Please design the lower baking plate of a two-pancake press: 80 mL a side, plus 5 mL of spill. Datum: press centre on the bench, y rearward, z up, in mm.

- Upper plate: 285×160, R60, meets it at z 55. Its lands, at z 55.3, circle (±67.5, 0) at radius 64.
- Hinge: 4 mm rod at y 89.5, z 54.5. The upper barrel fills x ±48.5; its lugs, x 40 to 56, stop at 97°, 14 behind the axis, with 150 N each. A vertical 2 mm keeper pin stands at (-59, 86.85).
- Base shell: opening 277×152, R56, top z 49.5; six pads on it, up to z 50.5, carry the plate's edge.
- M4 screws from below at (±80, ±48) and (±80, 0), seats z 30.8.
- Underneath: 6.5 mm heater loop (y ±32, x ±102, R25, open at rear); thermostat at (0, -8), M3 screws 24 apart, spring bracket 7.9 above its face; 6 mm fuse at (18, 14) and 7 mm wire guard at (20, 66), each under an M4 clip with a 2.8 mm locating hole 6 from its screw; M4 earth at (-20, 62).

It runs at 190 °C; 60,000 a year.

So many bosses, knuckles and seats on one hot plate call for a die casting: A380 with 2.5 mm walls, drilled, tapped and PTFE-coated on the food side.

The wells are 130 mm across and 7.4 mm deep, about 94 mL. Their rims stop at z 54.7, which leaves 0.6 mm under the upper lands for steam. Spill runs into a moat inside a 2 mm lip.

The heater lies in a channel whose wall tops are upset by 0.6 mm at four places, each 36 mm long, so the walls needn't be curled along their whole length. The thermostat's pad bridges the two wells, so it feels both.

Outer knuckles from x 49 to 73 take the rod in one drilled line. Behind them, solid tails meet the lid's lugs. The keeper's hole goes right through, so the pin can be driven out. Four pegs under the edge centre the shell.

CAD program (CadQuery, mm):

```python
"""Lower plate, in the brief's datum. EARTH and FUSE are set out on its back, where z points down and x is reversed."""

import math
import cadquery as cq

PLATE_L, PLATE_W, PLATE_R = 285, 160, 60
SPLIT = 55  # the two plates meet here
PLATE_WALL, LIP_W, LIP_H, CAST_DRAFT = 2.5, 2, 2, 4
LEDGE_Z, UPPER_BACK = SPLIT - LIP_H - PLATE_WALL, SPLIT + LIP_H + PLATE_WALL
WELL_X, WELL_R, RIM_W = 67.5, 65, 3
WELL_FLOOR, STEAM_GAP = 47.3, 0.6  # steam passes this gap into the moat
LOWER_BACK = WELL_FLOOR - PLATE_WALL
HINGE_Y, HINGE_Z, KNUCKLE_R = 89.5, 54.5, 4.5
BARREL_X, KNUCKLE_X, SEAM = 48, 73, 1
ROD_BORE = 4.2
ROD_HEAD = (6, 1.5)
KEEPER_X = -59
KEEPER_Y = -2.65
KEEPER_D = 2
LID_MAX = 97
STOP_R = 14
TAIL_L = 18
HEATER_D, HEATER_Z, LOOP_X, LOOP_Y, LOOP_R = 6.5, 3.55, 102, 32, 25
CHANNEL_END, BRIDGE, BRIDGE_CORE = 36, (60, 13), (36, 6)
STAKE_X, STAKE_L, STAKE_DEPTH = 58, 36, 0.6  # on the heater's two straights under each well
TALL, SHORT, STAT_BOSS, RUN_OUT = 14, 9, 7.5, 1.1
M4_HOLE, M3_HOLE = (4, 3.3, 9.3), (3, 2.5, 7.3)  # thread, drill, depth
MOUNTS = [(x, y) for y in (-48, 48) for x in (-80, 80)]
SHIELD_SCREWS = [(-80, 0), (80, 0)]
EARTH, PEG_D, PEG_H, PEG_PLAY = (20, 62), 3, 4, 0.7
STAT = (0, -8)
STAT_PITCH = 24
STAT_PAD = (30, 17)
STAT_SLOT = 3.5
STAT_SCREWS = [(STAT[0] + side * STAT_PITCH / 2, STAT[1]) for side in (-1, 1)]
FUSE = (-18, 14)
FUSE_D = 6
FUSE_H = 6.4
GUARD_X, GUARD_Y, GUARD_D, GUARD_H = 20, 66, 7, 5.65  # the clip springs 0.15 over the wire guard
CRADLE_L, CLIP_OFFSET = 14, 9
CLIP_T = 1
CLIP_KEY, CLIP_KEY_D = 6, 2.8  # a cast peg in this hole keeps the clip from turning
LAP = 4


def tan(degrees):
    return math.tan(math.radians(degrees))


def pos(x, y):
    return cq.Location((x, y, 0))


ON_LOWER = cq.Location((0, 0, LOWER_BACK), (0, 1, 0), 180)
HINGE = (0, HINGE_Y, HINGE_Z)
KEEPER = (KEEPER_X, HINGE_Y + KEEPER_Y, LEDGE_Z)
FUSE_SEAT = ON_LOWER * pos(*FUSE)
FLAT = cq.Location((0, 0, LEDGE_Z), (0, 1, 0), 180)  # the back of the moat
GUARD_SEAT = FLAT * cq.Location((-GUARD_X, GUARD_Y, 0), (0, 0, 1), -90)
LOWER_CLIPS = [(seat * pos(0, -CLIP_OFFSET), SHORT) for seat in (FUSE_SEAT, GUARD_SEAT)]
LOWER_HOLES = [(ON_LOWER * pos(*at), STAT_BOSS, M3_HOLE) for at in STAT_SCREWS]
LOWER_HOLES += [(FLAT * pos(*EARTH), SHORT, M4_HOLE)]
LOWER_HOLES += [(*clip, M4_HOLE) for clip in LOWER_CLIPS]
LOWER_HOLES += [(ON_LOWER * pos(*at), TALL, M4_HOLE) for at in MOUNTS + SHIELD_SCREWS]


def placed(body, place):
    return body.val().moved(place)


def turned(points, corners=None):
    """A body turned about z from a profile in x and z; corners maps a corner to its radius."""
    profile = cq.Sketch().polygon([*points, points[0]])
    for corner, radius in (corners or {}).items():
        profile = profile.reset().vertices(cq.selectors.NearestToPointSelector((*corner, 0))).fillet(radius)
    return cq.Workplane("XZ").placeSketch(profile.reset()).revolve(360, (0, 0, 0), (0, 1, 0))


def post(d, z0, z1, draft=1):
    """A round boss or core pin, d across at z1, that thickens toward its root at z0."""
    root = d / 2 + abs(z1 - z0) * tan(draft)
    return cq.Solid.makeCone(root, d / 2, abs(z1 - z0), cq.Vector(0, 0, z0), cq.Vector(0, 0, z1 - z0))


def channel(staked):
    """The channel on a plate's back. At four places a punch upsets the tops of its walls over the heater's sheath; the rest stays as cast."""
    r, foot, waist, top = HEATER_D / 2, 5.4, 5.2, 6.6
    run = (
        cq.Workplane("XY")
        .moveTo(0, -LOOP_Y)
        .lineTo(LOOP_X - LOOP_R, -LOOP_Y)
        .tangentArcPoint((LOOP_R, LOOP_R))
        .lineTo(LOOP_X, LOOP_Y - LOOP_R)
        .tangentArcPoint((-LOOP_R, LOOP_R))
        .lineTo(CHANNEL_END - 1, LOOP_Y)
    )
    half = (
        cq.Workplane("YZ", origin=(0, -LOOP_Y, 0))
        .moveTo(0, -0.5)
        .lineTo(foot + 0.8, -0.5)
        .lineTo(foot + 0.8, 0)
        .radiusArc((foot, 0.75), (0.8**2 + 0.75**2) / (2 * 0.75))  # tangent to the plate's back
        .lineTo(waist, HEATER_Z)
        .lineTo(waist - 0.2, top)
        .lineTo(r + 0.15, top)
        .lineTo(r, HEATER_Z)
        .radiusArc((0, HEATER_Z - r), r)
        .mirrorY()
        .sweep(run)
    )
    x, y = PLATE_L / 2, PLATE_W / 2
    ends = (  # draft on its end
        cq.Workplane("XY")
        .polyline([(-x, -y), (x, -y), (x, y), (CHANNEL_END, y), (CHANNEL_END, 0), (-CHANNEL_END, 0), (-CHANNEL_END, y), (-x, y)])
        .close()
        .extrude(top + 1, taper=CAST_DRAFT)
    )
    half = half.intersect(ends)
    if staked:
        lip = top - STAKE_DEPTH - HEATER_Z
        for side in (-LOOP_Y, LOOP_Y):
            half = (
                half.union(cq.Workplane("XY", origin=(STAKE_X, side, HEATER_Z)).box(STAKE_L, r + waist, lip, centered=(True, True, False)))
                .cut(cq.Workplane("YZ", origin=(STAKE_X - STAKE_L / 2, side, HEATER_Z)).circle(r).extrude(STAKE_L))
                .cut(cq.Workplane("XY", origin=(STAKE_X, side, HEATER_Z + lip)).box(STAKE_L, 2 * foot, top, centered=(True, True, False)))
            )
    return half.mirror("YZ", union=True)


def boss(height, thread, *_):
    """Twice its thread across."""
    root = thread + height * tan(2)
    return turned([(0, -0.5), (root + 1, -0.5), (root + 1, 0), (root, 0), (thread, height), (0, height)], {(root, 0): 0.8})


def clip_key(height):
    """A rib beside a clip's boss, with a peg for the clip's second hole."""
    spread = 2 * (height + 0.5) * tan(2)
    rib = (
        cq.Workplane("XY", origin=(0, -CLIP_KEY / 2, -0.5))
        .slot2D(CLIP_KEY + CLIP_KEY_D + spread, CLIP_KEY_D + spread, 90)
        .extrude(height + 0.5, taper=2)
    )
    return rib.union(post(CLIP_KEY_D - 0.4, height, height + CLIP_T, CAST_DRAFT).moved(pos(0, -CLIP_KEY)))


def tapped(height, thread, drill, depth):
    """The room that drill and tap take out of a boss."""
    floor = height - depth
    return turned([(0, height), (0, floor - 0.3 * drill), (drill / 2, floor), (drill / 2, floor + RUN_OUT), (thread / 2, floor + RUN_OUT), (thread / 2, height)])


def cradle(d, height):
    """A bed for something round that lies along x at this height."""
    return (
        cq.Workplane("XY")
        .rect(CRADLE_L, d + 1)
        .extrude(height - 0.3 * d, taper=CAST_DRAFT)
        .cut(cq.Workplane("YZ", origin=(-CRADLE_L / 2, 0, height)).circle(d / 2).extrude(CRADLE_L))
    )


def moat(floor, mouth):
    """The room inside a plate's lip."""
    outline = cq.Sketch().rect(PLATE_L - 2 * LIP_W, PLATE_W - 2 * LIP_W).vertices().fillet(PLATE_R - LIP_W)
    return (
        cq.Workplane("XY")
        .placeSketch(outline.reset())
        .extrude(mouth - floor, taper=15)
        .faces(">Z")
        .edges()
        .fillet(1)
        .rotate((0, 0, 0), (1, 0, 0), 180)
        .translate((0, 0, mouth))
    )


drilled = True
staked = True

rim, shelf = SPLIT - STEAM_GAP / 2, HINGE_Y - ROD_HEAD[0] / 2 - 0.3
outline = cq.Sketch().rect(PLATE_L, PLATE_W).vertices().fillet(PLATE_R)
plate = (
    cq.Workplane("XY", origin=(0, 0, LEDGE_Z))
    .placeSketch(outline.reset())
    .extrude(SPLIT - LEDGE_Z, taper=CAST_DRAFT)
    .faces(">Z")
    .edges()
    .fillet(0.6)
)
hinge_shelf = (  # shelf in front of the hinge
    cq.Workplane("XY", origin=(0, 0, LEDGE_Z))
    .moveTo(-KNUCKLE_X - 16, PLATE_W / 2 - 3)
    .lineTo(KNUCKLE_X + 16, PLATE_W / 2 - 3)
    .lineTo(KNUCKLE_X + 16, PLATE_W / 2 - 1)
    .radiusArc((KNUCKLE_X + 1, shelf), 22)
    .lineTo(BARREL_X + SEAM, shelf)
    .lineTo(BARREL_X + SEAM, HINGE_Y - KNUCKLE_R - 0.5)
    .lineTo(-BARREL_X - SEAM, HINGE_Y - KNUCKLE_R - 0.5)
    .lineTo(-BARREL_X - SEAM, shelf)
    .lineTo(-KNUCKLE_X - 1, shelf)
    .radiusArc((-KNUCKLE_X - 16, PLATE_W / 2 - 1), 22)
    .close()
    .extrude(3.2, taper=CAST_DRAFT)
)
plate = plate.union(hinge_shelf).cut(moat(SPLIT - LIP_H, SPLIT + 1))

corners = {(WELL_R - 1.5, LOWER_BACK): 6.5, (WELL_R + 1.5, LEDGE_Z): 1, (WELL_R + RIM_W + 0.4, SPLIT - LIP_H): 0.8, (WELL_R + RIM_W, rim): 0.9}
heel, neck, foot, crest = corners
well = turned([(0, LOWER_BACK), heel, neck, (WELL_R + 5, LEDGE_Z), (WELL_R + 5, SPLIT - LIP_H), foot, crest, (0, rim)], corners)
hollow = turned(
    [(0, WELL_FLOOR), (WELL_R - 3, WELL_FLOOR), (WELL_R, rim - 0.6), (WELL_R + 0.8, rim), (WELL_R + 0.8, SPLIT), (0, SPLIT)],
    {(WELL_R - 3, WELL_FLOOR): 4},
)

# bridge that carries the heater from well to well, and the thermostat's seat
rise = LEDGE_Z - LOWER_BACK + 1
spread = 2 * rise * tan(CAST_DRAFT)
for (x, y), (length, width) in (((0, -LOOP_Y), BRIDGE), (STAT, STAT_PAD)):
    plate = plate.union(
        cq.Workplane("XY")
        .rect(length + spread, width + spread)
        .extrude(rise, taper=CAST_DRAFT)
        .rotate((0, 0, 0), (1, 0, 0), 180)
        .translate((x, y, LOWER_BACK + rise))
    )
for x in (-WELL_X, WELL_X):
    plate = plate.union(well.translate((x, 0, 0)))
for x in (-WELL_X, WELL_X):
    plate = plate.cut(hollow.translate((x, 0, 0)))

foot = KNUCKLE_R + (HINGE_Z - LEDGE_Z) * tan(CAST_DRAFT)
knuckle = (
    cq.Workplane("YZ", origin=(BARREL_X + SEAM, 0, 0))
    .moveTo(-KNUCKLE_R, 0)
    .lineTo(-foot, LEDGE_Z - HINGE_Z)
    .lineTo(foot, LEDGE_Z - HINGE_Z)
    .lineTo(KNUCKLE_R, 0)
    .threePointArc((0, KNUCKLE_R), (-KNUCKLE_R, 0))
    .close()
    .extrude(KNUCKLE_X - BARREL_X)
)
tail = (  # tail that stops the open lid
    cq.Workplane("YZ", origin=(BARREL_X + SEAM, 0, 0))
    .polyline([(0, LEDGE_Z - HINGE_Z), (STOP_R + 0.2, LEDGE_Z - HINGE_Z), (STOP_R, (HINGE_Z + STOP_R - UPPER_BACK) * tan(1) - STOP_R * tan(LID_MAX - 90)), (0, -0.2)])
    .close()
    .extrude(TAIL_L)
)
drafted = (
    cq.Workplane("XY", origin=((BARREL_X + SEAM + KNUCKLE_X + 0.5) / 2, 0, LEDGE_Z - HINGE_Z))
    .rect(KNUCKLE_X + 0.5 - BARREL_X - SEAM, 30)
    .extrude(10, taper=2)
)
knuckle = knuckle.union(tail).intersect(drafted).faces(">X").edges(">Z").fillet(1.2)
for side in (knuckle, knuckle.mirror("YZ")):
    plate = plate.union(side.translate(HINGE))

plate = (
    plate.union(placed(channel(staked), ON_LOWER))
    .union(placed(cradle(FUSE_D, FUSE_H), FUSE_SEAT))
    .union(placed(cradle(GUARD_D, GUARD_H), GUARD_SEAT))
)

# the bridge is cored to two ribs, the seat to a land on each well
bridge_core = (
    cq.Workplane("XY", origin=(0, -LOOP_Y, LOWER_BACK - HEATER_Z))
    .slot2D(*BRIDGE_CORE)
    .extrude(LEDGE_Z - LOWER_BACK + HEATER_Z, taper=CAST_DRAFT)
)
seat_core = (
    cq.Workplane("XY", origin=(*STAT, LOWER_BACK))
    .rect(STAT_SLOT, STAT_PAD[1] + 3)
    .extrude(STAT_SLOT, taper=CAST_DRAFT)
)
for core in (bridge_core, seat_core):
    for x in (-WELL_X, WELL_X):
        core = core.cut(well.translate((x, 0, 0)))
    plate = plate.cut(core)

for place, height, hole in LOWER_HOLES:
    plate = plate.union(placed(boss(height, *hole), place))
for place, height in LOWER_CLIPS:
    plate = plate.union(placed(clip_key(height), place))

reach = (PLATE_R - LAP - PEG_PLAY - PEG_D / 2) * math.sqrt(2)
peg = post(PEG_D - 0.5, LEDGE_Z, LEDGE_Z - PEG_H, CAST_DRAFT)
pegs = (  # pegs that centre the base shell
    cq.Workplane("XY")
    .rarray(PLATE_L - 2 * PLATE_R + reach, PLATE_W - 2 * PLATE_R + reach, 2, 2)
    .eachpoint(lambda place: peg.moved(place))
)
plate = plate.union(pegs)

if drilled:
    for place, height, hole in LOWER_HOLES:
        plate = plate.cut(placed(tapped(height, *hole), place))
    plate = plate.cut(cq.Workplane("YZ", origin=HINGE).circle(ROD_BORE / 2).extrude(KNUCKLE_X + 2, both=True))
    # right through, so that the pin can be driven out
    plate = plate.cut(cq.Workplane("XY", origin=KEEPER).circle(KEEPER_D / 2).extrude(2 * KNUCKLE_R))

result = plate
```
